- A hood on top of a delivery robot. It hides the foot of the screen's support and two loudspeakers.
- Datum: the hood's centre on the flat ABS top it stands on; y to the rear.
- The top has two 6 mm holes at (0, ±60), reached from below. Tapping screws 4.8 pass through them into two ABS posts, 16 across and 60.9 long, which are bonded under the hood.
- Two steel cheeks, 3 thick, rise through the hood to the screen: outer faces at x ±72, from 18 to 74 ahead of the centre.
- The screen's lead, with its plug, passes at (0, 21): 25 mm hole with a grommet.
- Loudspeakers: 78 square, 34 deep, waterproof, facing up at x ±128. They hang from 10 mm rings under the hood.
- Screw heads in the top limit the hood to 100 ahead of the centre.
- Wiped daily with chlorine solution; staff may lean on it.
- 300 a year.

It is a shallow box of smooth walls, which suits a 3 mm ABS sheet formed over a tool, at a fraction of an injection mould's price for 300 a year. The walls lean 5° to leave the tool. Top edges of R12 and corners of R30 keep the sheet from thinning there and wipe clean.

The speakers set the size. With rings and wall they need 47 mm of height; 64 leaves 17 free below them. At x ±128 they reach 167 from the centre, and the hood is 392 wide. Its length of 190 keeps it 5 mm inside the limit that the screw heads set.

The router then cuts the openings. Over each speaker lie 36 holes of 5 mm, in three circles 10 apart, with at least 5 mm of sheet between them. Long slots 5 mm wide would open about half of the cone's area, but the bars between them, 4 wide, 3 thick and about 60 long, are too weak to lean on: a hand that puts 200 N on a spot 30 across loads four of them to about 57 MPa, and ABS yields at about 40. A whole 3 mm sheet, clamped round the 70 mm bore of the bonded ring, takes that hand at about 13 MPa; the holes leave half of its width, which makes 26. They open about a fifth of the cone's area, and that costs a little treble. The slots for the cheeks are 6 wide, 1.5 mm free on each side. No screw goes through the outside: the hood is held from below.

The model, in CadQuery:

```python
"""Neck cover, drawn about its own centre, with z = 0 on the top it stands on.

Screen, pivot, cheeks and lead are first placed from the robot's middle and the floor; the hood's centre lies at y = NECK_Y there.
"""

import math
import cadquery as cq

SIDES = (-1, 1)  # left, right
WALL = 3
NECK_W, NECK_L, NECK_H, NECK_Y = 392, 190, 64, -43  # neck cover
SCREEN_Y, SCREEN_Z, SCREEN_LEAN = -130, 1128, 36  # middle of its face
SPEAKER_X = 128
NECK_T = 3
CHEEK_X = 72
NECK_WEB_Y = -52
PIVOT_DOWN = 25
PIVOT_BACK = 52
HEAD_HOLE = 25


def tan(degrees):
    return math.tan(math.radians(degrees))


def cos(degrees):
    return math.cos(math.radians(degrees))


def pair(dx, about=(0, 0)):
    return [(about[0] + side * dx / 2, about[1]) for side in SIDES]


HEAD_CABLE = (0, NECK_WEB_Y + 30)
SCREEN = cq.Location((0, SCREEN_Y, SCREEN_Z), (1, 0, 0), -90 - SCREEN_LEAN)  # its z runs from the face to the back, its y down the face
PIVOT = (SCREEN * cq.Location((0, PIVOT_DOWN, PIVOT_BACK))).toTuple()[0][1:]
CHEEK_YS = (PIVOT[0] - 14, NECK_WEB_Y - 3 * NECK_T)


def cup(width, length, height, corner, edge, draft, depth):
    """A drafted block on z = 0 with rounded top edges, as it lies depth under the skin."""
    sections = []
    for z in (0, height - depth):
        inset = depth / cos(draft) + z * tan(draft)
        section = cq.Sketch().rect(width - 2 * inset, length - 2 * inset).vertices().fillet(corner - inset)
        sections.append(section.moved(cq.Location((0, 0, z))))
    return (
        cq.Workplane("XY")
        .placeSketch(*sections)
        .loft(ruled=True)
        .faces(">Z")
        .edges()
        .fillet(edge - depth)
    )


def pedestal(depth):
    return cup(NECK_W, NECK_L, NECK_H, 30, 12, 5, depth)


def cheek_slots():
    return (
        cq.Workplane("XY")
        .pushPoints(pair(2 * CHEEK_X - NECK_T, (0, sum(CHEEK_YS) / 2 - NECK_Y)))
        .slot2D(CHEEK_YS[1] - CHEEK_YS[0] + 8, NECK_T + 3, 90)
        .extrude(NECK_H + 1)
    )


cover = pedestal(0).cut(pedestal(WALL))

# Grilles over the speakers, and the ways for the cheeks and the screen's cable.
for row in range(1, 4):  # circles of holes; the 5 mm of sheet between them bear a leaning hand
    for x, y in pair(2 * SPEAKER_X):
        holes = (
            cq.Workplane("XY", origin=(x, y, 0))
            .polarArray(10 * row, 0, 360, 6 * row)
            .circle(5 / 2)
            .extrude(NECK_H + 1)
        )
        cover = cover.cut(holes)

cover = cover.cut(cheek_slots())
cover = cover.cut(
    cq.Workplane("XY")
    .center(0, HEAD_CABLE[1] - NECK_Y)
    .circle(HEAD_HOLE / 2)
    .extrude(NECK_H + 1)
)

result = cover
```
